Each finger of an electric gripper swings on a knuckle, which a steel worm turns through this part. Design it about the knuckle's pivot.

- Worm: module 1, one start, right hand, pitch diameter 14 mm, axis 35 mm from the pivot.
- The knuckle swings 47.8°, half to each side of the middle position.
- Pivot pin: Ø4.95.
- The knuckle offers a flat seat with two M3 threads at 13 mm radius, 20° either side of the middle direction. From that seat to the slot's wall there are 8.8 mm, screw heads included.
- Tooth load: up to 120 N.
- One knuckle stands on each side of the worm, and both are alike. The same part should serve both, with the fingers in step.
- 800 a year, running in grease.

A pitch radius of 35 − 7 = 28 mm at module 1 means 56 teeth. Only a sector is needed: 47.8° of swing plus about 6° of tooth contact at each end makes 60°, and I give it 64°. Toward the pivot it narrows to a 6 mm hub radius.

Phosphor bronze runs well on a steel worm. The teeth are hobbed at the worm's 4.1° angle, with 0.15 mm of backlash. At 5 mm thick, 120 N makes roughly 120 / (5 × 0.43) = 56 MPa at the tooth root, and 3 mm screw heads still fit in the slot.

On opposite sides of a one-start worm, the thread is half a pitch out of step. So I set the two Ø3.4 screw holes a quarter pitch off the teeth. Turned over, the sector shifts by half a pitch, and one part fits both sides. The bore is reamed to 5 mm.

The model, in CadQuery:

```python
"""Worm wheel. A sector of a 56-tooth wheel. Its screw holes lie a quarter pitch off, so that turned over it meshes with the worm's other side."""

import math
import cadquery as cq

CLEARANCE = {2.5: 2.9, 3: 3.4, 4: 4.5, 5: 5.5, 6: 6.6}
PIN_D = 5
HUB_R = 6
WHEEL_TEETH = 56
WHEEL_T = 5
WHEEL_SPAN = 5
WORM_R = 7


def polar(r, angle):
    return r * math.cos(math.radians(angle)), r * math.sin(math.radians(angle))


WHEEL_PITCH = 360 / WHEEL_TEETH
WHEEL_BOLT_R = 13
WHEEL_BOLT_SPREAD = 20
WORM_HELIX = math.degrees(math.atan(0.5 / WORM_R))
BACKLASH = 0.15


def wheel_blank():
    tip_r, half = WHEEL_TEETH / 2 + 1, WHEEL_SPAN * WHEEL_PITCH
    return (
        cq.Workplane("XY", origin=(0, 0, -WHEEL_T / 2))
        .moveTo(*polar(tip_r, -half))
        .threePointArc(polar(tip_r, 0), polar(tip_r, half))
        .lineTo(*polar(tip_r - 3, half))
        .lineTo(*polar(HUB_R, 110))
        .threePointArc(polar(HUB_R, 180), polar(HUB_R, -110))
        .lineTo(*polar(tip_r - 3, -half))
        .close()
        .extrude(WHEEL_T)
    )


pitch_r, pressure = WHEEL_TEETH / 2, math.radians(20)
twist = math.degrees(WHEEL_T / 2 * math.tan(math.radians(WORM_HELIX)) / pitch_r)


def half_gap(r):
    at = math.acos(pitch_r * math.cos(pressure) / r)
    return math.degrees((math.pi / 2 + BACKLASH) / WHEEL_TEETH + math.tan(at) - at - math.tan(pressure) + pressure)


def gap(turn, z):
    a, b = ([polar(r, turn + side * half_gap(r)) for r in (pitch_r - 1.25, pitch_r, pitch_r + 1.2)] for side in (1, -1))
    return (
        cq.Workplane("XY", origin=(0, 0, z))
        .moveTo(*a[0])
        .threePointArc(a[1], a[2])
        .lineTo(*b[2])
        .threePointArc(b[1], b[0])
        .close()
        .val()
    )


wheel = (
    wheel_blank()
    .faces(">Z")
    .workplane(origin=(0, 0, 0))
    .hole(PIN_D)
    .pushPoints([polar(WHEEL_BOLT_R, WHEEL_PITCH / 4 + side * WHEEL_BOLT_SPREAD) for side in (1, -1)])
    .hole(CLEARANCE[3])
)

cutter = cq.Workplane(obj=cq.Solid.makeLoft([gap(-twist, -WHEEL_T / 2), gap(twist, WHEEL_T / 2)], True))
for k in range(-WHEEL_SPAN, WHEEL_SPAN + 1):
    wheel = wheel.cut(cutter.rotate((0, 0, 0), (0, 0, 1), k * WHEEL_PITCH))

result = wheel
```
